Insulates a 230 V motor's stator core from its windings and holds the front bearing. Distances run outward from the core's end faces.
- Core: 68 mm across, 30 mm long; 16 slots from radius 18.5 to 32, mouths 3.4 mm, parallel teeth of 3.6 mm.
- Front bearing: 22 x 7 mm, from 1.2 to 8.2 mm; pressed toward the core with 33 N, and up to 10 N sideways.
- Windings: end turns from 1.2 to 14.7 mm at both ends, out to radius 29, wound tight round the middle and baked with varnish.
- Two covers snap on, one at each end: inside radius 31.3 at the foot, 31.0 at the catch. Each has four windows, 5 mm wide, whose catching edge is at 10 mm.
- Rear support: a neck 21 to 22 mm across enters the middle; its 19 mm tip bears on the core.
- Rotor: bore radius 34.3 round the core, 33.9 just ahead of it.
- Up to 130 °C; 50,000 a year.

Sixteen loose liners and two end plates would be slow to fit, so all are moulded in one shot round the core. PBT-GF30 V0 insulates, resists flame and hardly swells with damp, which matters for a bearing seat.

The slot walls are 1 mm at the ends and draft at 0.55° toward the middle. The end plates are 1.2 mm thick with a 19.5 mm hole, so the front one is the bearing's shoulder. Collars 16.8 mm high stand inside the end turns and overtop them by 3.3 mm.

The bearing seat is bored after moulding, 0.1 mm tight. Plastic grows more than steel, so the baked winding has to hoop the collar when it is warm; a heat run must confirm the grip.

Four fingers at each end, 1.2 mm thick at the foot and 1 mm just below the barb, carry 0.55 mm barbs 9 mm up. The barbs are flat and 4 mm wide, so their corners meet the round cover first. Snapping a cover on bends the fingers about 0.42 mm: 1.5 x 1.2 x 0.42 / 9² = 0.9% strain, about half of what breaks PBT-GF30 V0.

CAD program (build123d, mm):

```python
"""Insulation."""

from functools import cache
from math import cos, radians, tan
from build123d import *

STACK_L = 30
STATOR_D = 68
BEARING_D = 22
BEARING_W = 7
SLOTS, SLOT_ROOT, SLOT_TOP, SLOT_MOUTH, TOOTH_W = 16, 18.5, 32, 3.4, 3.6
LINER, LINER_DRAFT, LINER_END, WIRE_GAP, PLATE_T, PLATE_D, PLATE_HOLE = 1, 0.55, 33.8, 1.6, 1.2, 66, 19.5
SOCKET_D, SOCKET_H, SOCKET_DRAFT, SOCKET_FIT, SOCKET_LEAD = 26.4, 16.8, 1, 0.1, 0.4  # the insulation's collars; the front one holds a bearing
FINGERS = 4
FINGER_R = 30.8
FINGER_T = 1
FINGER_W = 4
FINGER_H = 11.5
FINGER_FOOT = 0.25
BARB = 0.55
BARB_AT = 9
DRAFT = 2
BASE = (Align.CENTER, Align.CENTER, Align.MIN)


def lean(height, angle=DRAFT):
    """How far a drafted wall moves over that height."""
    return height * tan(radians(angle))


def revolved(profile, rounds=()):
    """A profile turned about z; rounds: (corner, radius)."""
    with BuildPart() as body:
        with BuildSketch(Plane.XZ) as section:
            Polygon(*profile, align=None)
            for corner, radius in rounds:
                fillet(section.vertices().sort_by_distance(corner)[0], radius)
        revolve(axis=Axis.Z)
    return body.part


def slot_outline(inset=0.0, mouth=0.0):
    """A stator slot along +x between parallel teeth, less inset all round; with a mouth of that width if given."""
    half = radians(180 / SLOTS)
    side = [(x, x * tan(half) - (TOOTH_W / 2 + inset) / cos(half)) for x in (SLOT_ROOT + inset, SLOT_TOP - inset)]
    if mouth:
        side += [(SLOT_TOP - inset, mouth / 2), (STATOR_D / 2 + 1, mouth / 2)]
    return [(x, -y) for x, y in side] + side[::-1]


SLOT_WAIST = LINER + lean(STACK_L / 2 + PLATE_T, LINER_DRAFT)


@cache
def make_insulation():
    """Liners for the slots and their mouths, end plates, collars and latch fingers, moulded on the stack. z = 0 is the stack's middle."""
    face, plate = STACK_L / 2, STACK_L / 2 + PLATE_T
    seat = (BEARING_D - SOCKET_FIT) / 2
    with BuildPart() as wire_room:
        for z, inset in ((0, SLOT_WAIST), (plate, LINER)):
            with BuildSketch(Plane.XY.offset(z)):
                Polygon(*slot_outline(inset, WIRE_GAP + 2 * (SLOT_WAIST - inset)), align=None)
        loft(ruled=True)
    with BuildPart() as finger:
        with BuildSketch(Plane.XZ):
            with Locations((FINGER_R, plate)):
                Polygon((-FINGER_T - 0.2, 0), (FINGER_FOOT, 0), (0, 2 * FINGER_FOOT), (0, BARB_AT), (BARB, BARB_AT), (BARB, BARB_AT + 0.6),
                        (-0.2, FINGER_H), (-FINGER_T, FINGER_H), align=None)
        extrude(amount=FINGER_W / 2, both=True)
    with BuildPart() as insulation:
        with BuildSketch():
            with PolarLocations(0, SLOTS, 180 / SLOTS):
                Polygon(*slot_outline(mouth=SLOT_MOUTH), align=None)
        extrude(amount=face)
        Cone(LINER_END, LINER_END - lean(face, LINER_DRAFT), face, align=BASE, mode=Mode.INTERSECT)
        add(revolved([(PLATE_HOLE / 2, face), (PLATE_D / 2, face), (PLATE_D / 2, plate), (SOCKET_D / 2, plate), (SOCKET_D / 2 - lean(SOCKET_H, SOCKET_DRAFT), plate + SOCKET_H),
                      (seat + SOCKET_LEAD, plate + SOCKET_H), (seat, plate + BEARING_W), (seat, plate), (PLATE_HOLE / 2, plate)]))
        with PolarLocations(0, SLOTS, 180 / SLOTS):
            add(wire_room.part, mode=Mode.SUBTRACT)
        with PolarLocations(0, FINGERS):
            add(finger.part)
        mirror(about=Plane.XY)
    return insulation.part


result = make_insulation()
```
